In a servo's reduction train, this wheel takes 0.32 N·m at stall from an 11-tooth, module 0.4 pinion at 9.6 mm centres, with a ratio of 36:11, and hands it to a steel pinion on its own axis. That pinion ends in a spigot of eleven stub teeth, 6.06 mm across and 2.4 mm long. Measured from the top of the output gear below, the driving teeth reach from 0 to 2.9 mm and the spigot starts at 0.55 mm; a bearing's boss hangs at 3.3 mm, and a 6.7 mm shaft passes 11.2 mm from the wheel's axis. Grease is the only lubricant, and 100,000 wheels are made a year.

A flat disc does this job, so it is blanked from brass C260 strip, reamed and hobbed. That wastes less metal than turning it from bar.

Thickness follows from the teeth. At stall they carry 0.32 N·m / 7.35 mm, or about 43 N. On 2.28 mm at module 0.4 this gives some 170 MPa at the roots, which the brass takes. It also stays within the spigot's 2.4 mm and clear of the boss above.

The centre distance is 0.2 mm wider than 47 teeth of this module need. I use that for a small positive profile shift, which keeps the wheel's teeth full at the root. Tips come to 15.3 mm and pass the 6.7 mm shaft with 0.19 mm to spare.

The bore is a plain 6 mm. The spigot's stub teeth are 0.06 mm larger and bite into it, so the torque needs no key. A 0.3 mm lead-in on one side starts them straight.

The part in CadQuery (millimetres):

```python
"""Third wheel, drawn upside down: z = 0 is its upper face in the servo, and the spigot enters from below, at the lead-in."""

import math
import cadquery as cq

MESH_3 = (0.4, 11, 36, 9.6, 0.04)
PRESSURE_ANGLE = 20
PINION_SHIFT = 0.4
WHEEL_D_MAX = 17.4  # a limit for the output gear's tips; this wheel's stay below it


def involute(angle):
    return math.tan(angle) - angle


def wheel_cut(mesh):
    """Module, teeth, shift and backlash. The wheel takes the shift that the centre distance leaves."""
    module, pinion_teeth, wheel_teeth, distance, backlash = mesh
    alpha, mean_teeth = math.radians(PRESSURE_ANGLE), (pinion_teeth + wheel_teeth) / 2
    working = math.acos(module * mean_teeth * math.cos(alpha) / distance)
    return module, wheel_teeth, round((involute(working) - involute(alpha)) * mean_teeth / math.tan(alpha) - PINION_SHIFT, 2), backlash


def tip_d(cut):
    return min(cut[0] * (cut[1] + 2 + 2 * cut[2]), WHEEL_D_MAX)


LEAD_IN = 0.3
WHEEL_3_T = 2.28
WHEEL_3_BORE = 6


def teeth(z, cut):
    """Involute teeth at height z, the first one on +X."""
    module, count, shift, backlash = cut
    pitch_r, alpha = module * count / 2, math.radians(PRESSURE_ANGLE)
    base_r, tip_r, root_r = pitch_r * math.cos(alpha), tip_d(cut) / 2, pitch_r - module * (1.25 - shift)
    thick = module * (math.pi / 2 + 2 * shift * math.tan(alpha)) - backlash

    def flank(r, tooth, side):
        roll = math.acos(min(base_r / r, 1))
        a = 2 * math.pi * tooth / count + side * (thick / 2 / pitch_r + involute(alpha) - involute(roll))
        return r * math.cos(a), r * math.sin(a)

    start_r = max(base_r, root_r)
    mid_r = (start_r + tip_r) / 2
    plan = cq.Workplane("XY", origin=(0, 0, z)).moveTo(*flank(root_r, 0, -1))
    for k in range(count):
        if start_r > root_r:
            plan = plan.lineTo(*flank(start_r, k, -1))
        plan = (
            plan.threePointArc(flank(mid_r, k, -1), flank(tip_r, k, -1))
            .threePointArc(flank(tip_r, k, 0), flank(tip_r, k, 1))
            .threePointArc(flank(mid_r, k, 1), flank(start_r, k, 1))
        )
        if start_r > root_r:
            plan = plan.lineTo(*flank(root_r, k, 1))
        plan = plan.threePointArc(flank(root_r, k + 0.5, 0), flank(root_r, k + 1, -1))
    return plan.close()


mesh = MESH_3
thickness = WHEEL_3_T
bore = WHEEL_3_BORE
lead = LEAD_IN

wheel = (
    teeth(0, wheel_cut(mesh))
    .extrude(thickness)
    .faces(">Z")
    .workplane(origin=(0, 0, thickness))
    .cskHole(bore, bore + 2 * lead, 90)
)

result = wheel
```
